In a small motor-driven toy, this gear brings the motor's torque to the main axle. Axial positions are from the face of the chassis' axle boss, outward.
- Axle: steel, 1.5 mm, with a knurl whose crests stand 0.04 mm above the shank. The gear is fixed to it.
- A leg's hub bears on the gear's outer face at 2.15 mm, and the gear must keep 0.2 mm off the boss.
- Driving pinion: 10 teeth, module 0.3, 20 degrees, profile shift +0.2, full tooth thickness, from 0.05 to 2.65 mm, centre 6.96 mm from the axle.
- Beside that pinion turns a wheel of 4.98 mm tip radius, whose outer face is at 0.05 mm.
- The stage must reduce by 3.6. All of its 0.1 mm backlash comes from this gear.
- Torque is 1.6 mN m running and 5.2 mN m stalled.
- It runs dry, both ways. Make 500,000 a year.

A reduction of 3.6 from 10 teeth asks for 36, with a pitch diameter of 10.8 mm. The teeth are thinned by 0.1 mm, so the small pinion keeps its full strength.

The driving wheel turns right behind this gear. I put the teeth in the outer 1.5 mm, which leaves 0.6 mm to that wheel and keeps them well within the pinion's length. A hub 3.2 mm across carries on inward and stops 0.2 mm from the boss. It also clears the wheel's tips by 6.96 - 4.98 - 1.6 = 0.38 mm.

At stall a tooth carries 5.2 / 5.4 = 1 N. Thinned, it is 0.49 mm thick at its root and stands 0.78 mm high. With the whole load at its tip that makes 6 x 1 x 0.78 / (1.5 x 0.49²) = 13 MPa at the root, and 4 MPa running, easy for moulded acetal running dry.

The 1.49 mm bore is pressed on the knurl over 1.95 mm, with a lead-in at the hub's end. The outer face is flat, so the leg's hub can push the gear home. The inner face is sunk by 0.3 mm inside the rim.

CAD program (CadQuery, mm):

```python
"""Input gear. Its outer face is on z = 0, 2.15 mm from the boss, and z points outward; GEAR_X and BOSS_X are measured from the toy's middle."""

import math
import cadquery as cq

SIDES = (1, -1)  # left, right
PRESSURE_ANGLE = 20
ADDENDUM, DEDENDUM = 1.1, 1.5  # modules, to DIN 58400: with all play taken up, the contact ratio is still over 1.2
BACKLASH = 0.1  # of a mesh; in the reduction it comes off the wheels alone
REDUCTION_MODULE = 0.3
INPUT_TEETH = 36
GEAR_X, GEAR_W = 12.85, 1.5  # outer face, and width of the teeth
GEAR_HUB_D = 3.2
GEAR_RIM, GEAR_RECESS = 3.5, 0.3  # the inner face is sunk from this many modules inside the pitch circle
FLOAT = 0.2  # end float between the hub and the boss
PRESS = 0.01
LEAD_IN = 0.2
AXLE_D = 1.5
BOSS_X = 10.7


def polar(radius, angle):
    return radius * math.cos(math.radians(angle)), radius * math.sin(math.radians(angle))


def teeth(module, count, thinning, shift=0, dedendum=DEDENDUM):
    """The outline of an involute spur gear with a tooth on +x; thinning is its share of the backlash."""
    pitch_r = module * count / 2
    base_r, tip_r, root_r = pitch_r * math.cos(math.radians(PRESSURE_ANGLE)), pitch_r + module * (ADDENDUM + shift), pitch_r - module * (dedendum - shift)

    def involute(radius):
        angle = math.acos(min(base_r / radius, 1))
        return math.tan(angle) - angle

    def half_tooth(radius):
        thickness = module * (math.pi / 2 + 2 * shift * math.tan(math.radians(PRESSURE_ANGLE))) - thinning
        return math.degrees(thickness / 2 / pitch_r + involute(pitch_r) - involute(radius))

    start_r = max(base_r, root_r)
    radii = [start_r + (tip_r - start_r) * share for share in (0, 0.1, 0.3, 0.6, 1)]
    outline = cq.Workplane("XY").moveTo(*polar(start_r, -half_tooth(start_r)))
    for k in range(count):
        middle = 360 * k / count
        rising, falling = ([polar(r, middle + way * half_tooth(r)) for r in radii] for way in SIDES[::-1])
        outline = (
            outline.spline(rising[1:], includeCurrent=True)
            .lineTo(*falling[-1])
            .spline(falling[-2::-1], includeCurrent=True)
        )
        gap = [polar(r, middle + half_tooth(r)) for r in sorted({start_r, root_r}, reverse=True)]
        gap += [polar(r, middle + 360 / count - half_tooth(r)) for r in sorted({start_r, root_r})]
        for point in gap[1:]:
            outline = outline.lineTo(*point)
    return outline.close()


def bore(d, z0, z1):
    """A through bore along z with a lead-in at its lower end."""
    return (
        cq.Workplane("XZ")
        .polyline([(0, z0), (d / 2 + LEAD_IN / 2, z0), (d / 2, z0 + LEAD_IN), (d / 2, z1), (0, z1)])
        .close()
        .revolve(360, (0, 0), (0, 1))
    )


module = REDUCTION_MODULE
count = INPUT_TEETH
thinning = BACKLASH

hub_l = GEAR_X - BOSS_X - FLOAT
recess = cq.Workplane("XY", origin=(0, 0, -GEAR_W)).circle(module * (count / 2 - GEAR_RIM)).extrude(GEAR_RECESS)
hub = cq.Workplane("XY").circle(GEAR_HUB_D / 2).extrude(-hub_l)

result = (
    teeth(module, count, thinning)
    .extrude(-GEAR_W)
    .cut(recess)
    .union(hub)
    .cut(bore(AXLE_D - PRESS, -hub_l, 0))
)
```
